- Ties together the two side plates of a suspension crank, and carries the rubber buffer that ends its stroke.
- The plates' inner faces are 28.0 mm apart. The web lies between them along their lower edge.
- Datum: the pivot, measured along that edge. The web's upper face is 16 mm below the pivot.
- The buffer is 20 mm across with an M6 stud; it stands 53 mm from the pivot, midway between the plates.
- A second crank's plate, 23 mm in radius about the pivot, turns inside the fork. Its straight lower edge runs off tangent to that radius, at 113° to this crank's lower edge when the two are closest.
- A wheel hub 50 mm across begins 132 mm out at this depth.
- Load: about 2 kN on the buffer when half the loaded machine lands on one wheel.
- Mud must be able to leave. 800 a year.

Two separate side plates would twist against each other, so the web closes them into a channel. It is a plain rectangle of S355, laser-cut to 98 x 28 x 3.04 mm, with its long edges welded to the plates.

It starts 22 mm from the pivot. At this depth the other crank's plate reaches 18.2 mm at most, where its straight lower edge passes: (23 - 16 sin 23°) / cos 23° = 18.2. That leaves 3.8 mm. It ends at 120 mm, 12 mm short of the hub. Both gaps also let mud out.

One 6.6 mm hole takes the buffer's stud. If 40 mm of the web's length, less that hole, acts as a strip fixed at both welds, 2 kN gives 2000 x 28 / 8 = 7 N m and about 136 MPa. That leaves S355 a margin of more than two.

The model, in CadQuery:

```python
"""Crank web. x runs from the pivot along the plates' lower edge; z = 0 is the web's underside, 19 mm below the pivot."""

import cadquery as cq

CLEAR = {3: 3.4, 4: 4.5, 5: 5.5, 6: 6.6, 8: 9, 10: 11, 12: 12.5, 16: 17}
PLATE_3 = 3.04
CHEEK, NEAR_CHEEK, CHEEK_GAP = 3.42, 11.3, 2
FAR_CHEEK = NEAR_CHEEK + CHEEK + CHEEK_GAP
WEB_FROM = 22
WEB_TO = 120
BUFFER_AT = 53

result = (
    cq.Workplane("XY")
    .center((WEB_FROM + WEB_TO) / 2, 0)
    .rect(WEB_TO - WEB_FROM, NEAR_CHEEK + FAR_CHEEK)
    .extrude(PLATE_3)
    .faces(">Z")
    .workplane(origin=(BUFFER_AT, 0, PLATE_3))
    .hole(CLEAR[6])
)
```
